Emergency stops on a carrier must not catch on racks in passing, yet a flat hand has to find them at once. Design the recess that holds one behind the shell.

The shell is 2 thick with a window 80 × 80, corners rounded by 8. The control fits a standard 22 mm panel hole. A yellow disc, 66 across and 1 thick, lies under it, and its 40 mm head ends 44 above the disc. Nothing may stand out of the shell's face. Behind the recess, the contact block takes 45 more; it must end within 100 of the shell's face.

The recess is seen from outside and gets the shell's paint. It takes blows from a palm. Quantity: 800 a year.

Disc and control need 45 of depth, so the recess is 48 deep and the head lies 3 below the shell's face. With 2 mm of floor and 45 of contacts, the whole ends at 95, inside the limit of 100.

A pan folded from one 2 mm sheet of DC01 needs only laser and press brake, where a drawn cup would need a die. It is 80 square inside, the same as the window, which leaves 20 round the 40 mm head for fingers and palm.

The four walls fold up at a 2 mm inside radius and nearly meet at the corners, which are relieved at the bends. They stop at the back of the shell, where they are welded, so no edge shows in the window. The floor has one 22.3 hole in its middle. Coating follows together with the shell.

CAD program (build123d, mm):

```python
"""Stop pocket."""

from functools import cache
from build123d import *

def grid(xs, ys):
    return [(x, y) for x in xs for y in ys]


def pm(*values):
    """Each value on both sides of zero."""
    return [side * v for v in values for side in (-1, 1)]


SHEET = 2
BEND_R = 2
PANEL_HOLE = 22.3
STOP_POCKET = 80
STOP_DEPTH = 48
UP = (Align.CENTER, Align.CENTER, Align.MIN)
CUT = Mode.SUBTRACT


def disc(d, z0, z1, mode=Mode.ADD, at=((0, 0),)):
    """A round boss or hole between two heights, at each of the places."""
    with Locations(*[(x, y, min(z0, z1)) for x, y in at]):
        Cylinder(d / 2, abs(z1 - z0), align=UP, mode=mode)


def block(xs, ys, zs, mode=Mode.ADD):
    with Locations((min(xs), min(ys), min(zs))):
        Box(*(abs(b - a) for a, b in (xs, ys, zs)), align=(Align.MIN,) * 3, mode=mode)


def bent(points, t=SHEET, r=BEND_R):
    """The section of bent sheet that lies to the left of a line through the points; r is the inside radius."""
    line = [Vector(p) for p in points]
    ways = [(b - a).normalized() for a, b in zip(line, line[1:])]
    lefts = [Vector(-w.Y, w.X) for w in ways]
    other = [p + (a + b) * (t / (1 + a.dot(b))) for p, a, b in zip(line, lefts[:1] + lefts, lefts + lefts[-1:])]
    outer = [a.cross(b).Z > 0 for a, b in zip(ways, ways[1:])]
    with BuildSketch() as section:
        with BuildLine():
            FilletPolyline(*line, radius=[r + t * o for o in outer])
            FilletPolyline(*other, radius=[r + t * (not o) for o in outer])
            Line(line[0], other[0])
            Line(line[-1], other[-1])
        make_face()
    return section.sketch


def pull(section, plane, start, end, mode=Mode.ADD):
    extrude(plane.offset(start) * section, end - start, dir=plane.z_dir, mode=mode)


def pan(w, h, floor, rim):
    """Adds a pan folded from one sheet, w by h inside; its corners are relieved, and its walls nearly meet."""
    for a, b, plane in ((w, h, Plane.XZ), (h, w, Plane.YZ)):
        out, low = a / 2 + SHEET, floor - SHEET
        pull(bent([(-out, rim), (-out, low), (out, low), (out, rim)]), plane, BEND_R - b / 2, b / 2 - BEND_R)
    for side in (-1, 1):
        block((side * w / 2, side * (w / 2 + SHEET)), pm(h / 2 - 0.2), (floor + BEND_R, rim))
        block(pm(w / 2 - 0.2), (side * h / 2, side * (h / 2 + SHEET)), (floor + BEND_R, rim))


def pocket(w, h, depth, at):
    """A pan behind a window, with the window's outer face at z = 0 and panel holes at the given x."""
    with BuildPart() as p:
        pan(w, h, -depth, -SHEET)
        disc(PANEL_HOLE, -depth - SHEET, -depth, CUT, grid(at, [0]))
    return p.part


@cache
def make_stop_pocket():
    return pocket(STOP_POCKET, STOP_POCKET, STOP_DEPTH, [0])


result = make_stop_pocket()
```
